Inside each leg of a standing robot, one upright joins the foot to the pelvis. It is welded between two flanges whose faces are 989 mm apart, each with a 36 mm cable hole on the axis. Measured up from the lower flange, a cable of up to 6.5 mm enters from the rear at 37 mm through a grommet for a 20 mm hole, and knee trim is screwed on with M4 at 519 mm, 12 mm either side of the middle, front and rear. The leg's shell leaves 56 by 58 mm at the hip. Two such uprights share a push of 100 N at 1,232 mm, and the figure must not visibly sway. Ten are needed a year, for indoor use.

A hollow section carries the load and the cable at once, so I use square steel tube, 50 × 50 × 2 mm, sawn to 989 mm. It passes the hip opening with at least 3 mm to spare all round. Flat faces also seat the knee trim.

The weakest section is at the cable hole: 50 N × 1.195 m is 60 N m, and over about 4.2 cm³ that gives 14 MPa. Stiffness decides the size rather than strength; the pair moves about 1 mm at the height of the push.

The 2 mm wall would hold fewer than three turns of an M4 thread, so the knee holes are 6 mm, for rivet nuts. Each is drilled straight through both walls, which serves front and rear in one pass. The column is painted after its flanges are welded on.

The part in build123d (millimetres):

```python
"""Leg column. z = 0 is the floor, 33 mm below the lower flange's upper face, where the tube begins; the rear is +Y."""

from build123d import *

X = Vector(1, 0, 0)
Y = Vector(0, 1, 0)
KNEE_Z = 514
INLET_Z = 60
PAD = (30, 5)
SOLE_T = 20
COLUMN = 50
COLUMN_WALL = 2
FLANGE_T = 8
KNEE_SCREW_X = 12
KNEE_SCREW_Z = KNEE_Z + 38
COLUMN_ENTRY = 20
RIVET_NUT_HOLE = 6
PELVIS_Z = 1030


def at_y(y, points):
    return [(x, y, z) for x, z in points]


def facing(point, way, across=None):
    """A place whose z runs along way."""
    way = Vector(way)
    return Plane(point, x_dir=across or (Y if abs(way.X) > 0.99 else X - way * way.X), z_dir=way).location


def rod(d, start, way, length):
    return Solid.make_cylinder(d / 2, length, Plane(facing(start, way)))


def drill(points, way, d, depth):
    add([rod(d, p, way, depth) for p in points], mode=Mode.SUBTRACT)


KNEE_SCREWS = [(x, KNEE_SCREW_Z) for x in (-KNEE_SCREW_X, KNEE_SCREW_X)]
SOLE_TOP = PAD[1] + SOLE_T
COLUMN_Z = (SOLE_TOP + FLANGE_T, PELVIS_Z - FLANGE_T)

with BuildPart() as column:
    with BuildSketch(Plane.XY.offset(COLUMN_Z[0])):
        RectangleRounded(COLUMN, COLUMN, 2 * COLUMN_WALL)
        RectangleRounded(COLUMN - 2 * COLUMN_WALL, COLUMN - 2 * COLUMN_WALL, COLUMN_WALL, mode=Mode.SUBTRACT)
    extrude(amount=COLUMN_Z[1] - COLUMN_Z[0])
    drill(at_y(-COLUMN / 2, KNEE_SCREWS), Y, RIVET_NUT_HOLE, COLUMN)
    drill([(0, COLUMN / 2, INLET_Z + 10)], -Y, COLUMN_ENTRY, COLUMN_WALL)

result = column.part
```
